- What it does: leads the 4 mm cable of an upper limit switch down the inside of a robot's column, safe from the counterweight running beside it.
- Datum: the inner face of the column's 12 mm steel front plate; heights are from the floor.
- The switch sits at 2,605 mm. The cable leaves the column near its foot, below 600 mm.
- The counterweight's front runs 15 mm from the datum face and can wander 1 mm closer. Its lower end comes down to 662 mm, or to 627 in a crash. Its upper end rises to 2,646 mm, past the switch.
- The cable is drawn in after the column is welded and painted, and mustn't chafe where it enters or leaves its guard.
- No load but the cable's weight. 150 a year.

Only 14 mm is certain between plate and counterweight, so the guard must be shallow, stiff and fixed along its length. A 10 × 10 × 1 mm square tube in S235 leaves 4 mm at the worst. Its flat side lies on the plate and can be welded there, which round tube would do less well.

The 8 mm bore takes the 4 mm cable with room for a bush in each mouth.

It is sawn to 1,880 mm. With its lower end at 640 mm it reaches below the counterweight's 662, though not the 627 of a crash, and its upper end comes to 2,520 mm. The last 85 mm to the switch stays open, so that the cable can bend across to it; that short piece must be kept close to the plate.

There are no holes and no bends: one saw cut at each end makes the part.

CAD program (FreeCAD, mm):

```python
"""Lead conduit. z = 0 is its lower end, 640 above the floor, and z points up; its axis is 5 from the front plate's inner face."""

import FreeCAD as App
import Part
from FreeCAD import Vector

CONDUIT = 10
CONDUIT_WALL = 1
CONDUIT_R = 1.5
CONDUIT_L = 1880


def rectangle(w, h, radius, wall=0):
    """A rounded rectangle, or with a wall the section of a hollow tube."""
    x, y = w / 2 - radius, h / 2 - radius
    corners = [(x, y, 0), (-x, y, 90), (-x, -y, 180), (x, -y, 270)]
    arcs = [
        Part.makeCircle(radius, Vector(cx, cy, 0), Vector(0, 0, 1), angle, angle + 90)
        for cx, cy, angle in corners
    ]
    edges = []
    for i, arc in enumerate(arcs):
        start = arcs[i - 1].Vertexes[-1].Point
        edges += [Part.makeLine(start, arc.Vertexes[0].Point), arc]
    face = Part.Face(Part.Wire(edges))
    if wall:
        face = face.cut(rectangle(w - 2 * wall, h - 2 * wall, radius - wall)).Faces[0]
    return face


def make_lead_conduit():
    section = rectangle(CONDUIT, CONDUIT, CONDUIT_R, CONDUIT_WALL)
    return section.extrude(Vector(0, 0, CONDUIT_L))


result = make_lead_conduit()
Part.show(result)
```
